Four large faces of a bell-shaped lampshade need a covering that diffuses the light. Datum: the shade's axis and the centre of the bottom ring's wire. The frame's rings and ribs are 3 mm wire.

- Bottom ring side: 142 mm from the axis, 198.8 mm long between corners.
- Top ring side: 87 mm from the axis at height 224 mm, 121.8 mm long.
- At height 112 mm, the curved side ribs place the face 99 mm from the axis, and 138.6 mm wide.
- Each side edge meets a neighbouring panel on a rib, where the shade turns 45°. A strip inside and a 12 mm tape outside cover that joint.
- A band covers the outer 10 mm at each rim.
- The covering has to stay taut without sewing. Its curved edges cannot be folded by machine.
- A 9 W LED bulb stands more than 55 mm away.
- 6,000 a year.

Each face curves in one direction only, from top to bottom. Cloth cut flat can therefore follow it without gathers. The panel is cream fabric, 0.5 mm thick, lying on the outside of the wires.

The rims are straight, so there the cloth can be turned. It wraps 170° round each ring's wire and is glued, which fixes its ends. It must not be pulled tight from top to bottom: the face is hollow, and the cloth would leave its curve for a straight line, 15.5 mm further out at mid-height. It is stretched across instead, from rib to rib, and the glue along its side edges keeps it taut. The turnings stop 5 mm short of the corners, so those of neighbouring panels do not bunch.

The side edges are curved and stay unfolded. They are trimmed 0.5 mm past the rib's centre line, just short of the neighbouring panel, so the two do not overlap. The inner strip holds them and the 12 mm tape hides the raw edge.

The part in CadQuery (millimetres):

```python
"""Wide panel."""

import math

import cadquery as cq

SHADE_H = 224
SHADE_LOW, SHADE_WAIST, SHADE_TOP = 142, 99, 87
SHADE_CUT = 0.7  # a wide panel's share of the shade's width
RIM_H = 10
CLOTH = 0.5
WIRE = 3
WIRE_BEND_R = 4.5
TURNING = 170
TURNING_RELIEF = 5
SEAM_LAP = 0.5
WIDE = (1, SHADE_CUT)  # a panel's distance and half width, in half widths of the shade


def inside(plane, k, off):
    """All that lies between the axis and the shade's profile: k times a wide panel's, and off outside the wires' centres."""
    top, waist, low = k * SHADE_TOP, k * SHADE_WAIST, k * SHADE_LOW
    drop = SHADE_H / 2 - RIM_H

    # the profile's slope from the vertical at the waist, and the lower arc's radius and centre
    slope = 2 * math.atan2(waist - top, drop)
    chord = math.atan2(low - waist, drop)
    radius = math.hypot(low - waist, drop) / (2 * math.sin(chord - slope))
    cx = waist + radius * math.cos(slope)
    cz = SHADE_H / 2 + radius * math.sin(slope)

    # the slope where the lower arc runs into the wire's bend, and the height where the bend ends
    bend = math.acos((cx - low + WIRE_BEND_R) / (radius + WIRE_BEND_R))
    bend_z = cz - (radius + WIRE_BEND_R) * math.sin(bend)

    return (
        cq.Workplane(plane)
        .moveTo(0, SHADE_H)
        .lineTo(top + off, SHADE_H)
        .lineTo(top + off, SHADE_H - RIM_H)
        .tangentArcPoint(
            (waist + off * math.cos(slope), SHADE_H / 2 + off * math.sin(slope)), relative=False
        )
        .tangentArcPoint(
            (cx - (radius - off) * math.cos(bend), cz - (radius - off) * math.sin(bend)), relative=False
        )
        .tangentArcPoint((low + off, bend_z), relative=False)
        .lineTo(low + off, 0)
        .lineTo(0, 0)
        .close()
        .extrude(2 * SHADE_LOW, both=True)
    )


def turning(r, z, radius, thick, way):
    """The section of cloth that is turned round a ring's wire at (r, z): over it (way 1) or under it (-1)."""

    def at(distance, angle):
        a = math.radians(way * angle)
        return (r + distance * math.cos(a), z + distance * math.sin(a))

    outer = radius + thick
    return (
        cq.Workplane("XZ")
        .moveTo(*at(radius, 0))
        .lineTo(*at(outer, 0))
        .threePointArc(at(outer, TURNING / 2), at(outer, TURNING))
        .lineTo(*at(radius, TURNING))
        .threePointArc(at(radius, TURNING / 2), at(radius, 0))
        .close()
    )


def make_panel(out, across):
    """It faces +x, is turned round both rings, and at each side is glued between a rib's binding and its tape."""
    panel = inside("XZ", out, WIRE / 2 + CLOTH).cut(inside("XZ", out, WIRE / 2))
    panel = panel.intersect(inside("YZ", across, SEAM_LAP).mirror("XZ", union=True))
    for half, z, way in ((SHADE_LOW, 0, -1), (SHADE_TOP, SHADE_H, 1)):
        panel = panel.union(
            turning(out * half, z, WIRE / 2, CLOTH, way).extrude(across * half - TURNING_RELIEF, both=True)
        )
    return panel


result = make_panel(*WIDE)
```
